Two sheet-metal covers close off the belts on a mower deck. Their front walls need something on the deck to be screwed to.

Measured from the deck's centre line and top face:

- The covers' front walls are 2 mm thick and stand in one plane; the part lies against their inner side.
- M6 screws, 10 mm long, enter from the front at x = -310, -100, 70, 150 and 310, all 15 mm up. The covers meet at x = 110.
- The covers' side walls have their inner faces at x = ±378. The front walls end at x = ±375, so the upright corners are open. The roof is 95 mm up.
- The load is the covers' own weight and engine vibration.
- The covers come off for repairs, so the threads must last.
- Yearly need: 150.

Threads in the deck's edge or loose nuts behind the wall would be hard to reach, so one strip carries all five threads. It is laser-cut from S355 and welded to the deck.

At 6 mm thick it gives an M6 screw six turns. The 10 mm screws pass the 2 mm wall and use the full thickness. The strip is 27 mm high, which leaves 9 mm of steel above the holes.

Its length of 744 mm ends 6 mm short of each cover's side wall and 3 mm short of the front walls' outer ends, clear of the open corners and the paint. The upper corners are rounded to 5 mm. A single strip across the seam also keeps both covers' front walls in one plane.

The model, in CadQuery:

```python
"""Cover rail, drawn lying flat: y is the height above the deck, and z points forward, to the covers' front walls."""

import cadquery as cq

cover_x = 380
cover_screw_h = 15
cover_rail_t = 6
cover_front_xs = (-310, -100, 70, 150, 310)


def make_cover_rail():
    return (
        cq.Workplane("XY")
        .rect(2 * (cover_x - 8), 27)
        .extrude(cover_rail_t)
        .translate((0, 27 / 2, 0))
        .edges("|Z and >Y")
        .fillet(5)
        .copyWorkplane(cq.Workplane("XY"))
        .pushPoints([(x, cover_screw_h) for x in cover_front_xs])
        .circle(6 / 2)
        .cutThruAll()
        if False
        else cq.Workplane("XY")
        .box(2 * (cover_x - 8), 27, cover_rail_t, centered=(True, False, False))
        .edges("|Z and >Y")
        .fillet(5)
        .cut(
            cq.Workplane("XY")
            .pushPoints([(x, cover_screw_h) for x in cover_front_xs])
            .circle(6 / 2)
            .extrude(cover_rail_t)
        )
    )


result = make_cover_rail()
```
